A toy robot's arm must stay at any of 36 angles, against 36 N mm, and still turn by a child's hand; this piece does the holding. From the joint's axis and the end face of the fixed collar, it works in an annular recess 3.0 mm deep, between radius 4.1 and 8.3, whose outer wall has 36 notches 0.25 deep with 40 degree ramps. The arm's disc turns 0.2 mm above that face and has two opposite slots, 2.0 wide, 1.6 deep and running from radius 5.8 to 8.0, through which it must carry the piece round; 200,000 are needed a year.

The piece has to be spring and catch in one, so I make it a thin ring with two opposite noses, moulded in acetal, which bears repeated flexing. The ring is 0.8 mm thick, 2.9 high and 7.4 in mean radius. The noses reach radius 8.68, so each is pushed in 0.38 on the land between notches. For a plain ring that takes 0.76 x 2700 x 0.124 / (0.149 x 405) = 4.2 N. The thick noses stiffen the ring where it bends most: if they don't bend at all over their 1.8 width, 0.149 falls to 0.105 and the force rises to 6.0 N. The true one lies between.

On a 40 degree ramp with friction, two noses then hold 89 to 127 N mm, over twice the load. In a notch 0.13 of preload remains, so the ring doesn't rattle in the collar.

A peg 1.8 wide and 1.6 high stands on the ring at each nose. It has 0.1 to each side in its slot, and room to slide inward as the nose gives. The ring's own height leaves 0.1 under it.

The model, in build123d:

```python
"""Click ring."""

import math
from functools import cache
from build123d import *

CLICK_R = 8.3
CLICK_LIFT = 0.38  # of a nose on the land between two notches; the rest over the depth is its preload
CLICK_RAMP = 40  # degrees
CLICK_RECESS = 3.0
CLICK_PEG = (6.4, 7.8, 1.8, 1.6)  # from and to radius, width, height


def element(builder, *ports):
    """The finished piece, with the places where others plug into it."""
    part = builder.part
    part.ports = [one for some in ports for one in (some if isinstance(some, list) else [some])]
    return part


def box(xs, ys, zs, mode=Mode.ADD):
    with Locations(tuple(sum(span) / 2 for span in (xs, ys, zs))):
        Box(*(abs(span[1] - span[0]) for span in (xs, ys, zs)), mode=mode)


def click_point(tip, deep):
    """The outline of a nose or notch that points along +x."""
    half = deep / math.tan(math.radians(CLICK_RAMP))
    return (tip - deep, -half), (tip, 0), (tip - deep, half)


@cache
def make_click_ring():
    """Its two noses press 4 to 6 N each on the land between the collar's notches: that holds 90 to 130 N mm, and the friction of the pin on which the arm turns 50 more, against 36 of a level arm with its load."""
    inner, outer, wide, high = CLICK_PEG
    with BuildPart() as piece:
        with BuildSketch():
            Circle(CLICK_R - 0.5)
            Circle(CLICK_R - 1.3, mode=Mode.SUBTRACT)
            with PolarLocations(0, 2):
                Polygon((inner, -wide / 2), *click_point(CLICK_R + CLICK_LIFT, wide / 2 * math.tan(math.radians(CLICK_RAMP))), (inner, wide / 2), align=None)
        extrude(amount=0.1 - CLICK_RECESS)
        for side in (1, -1):
            box((side * inner, side * outer), (-wide / 2, wide / 2), (0, high))
    return element(piece)


result = make_click_ring()
```
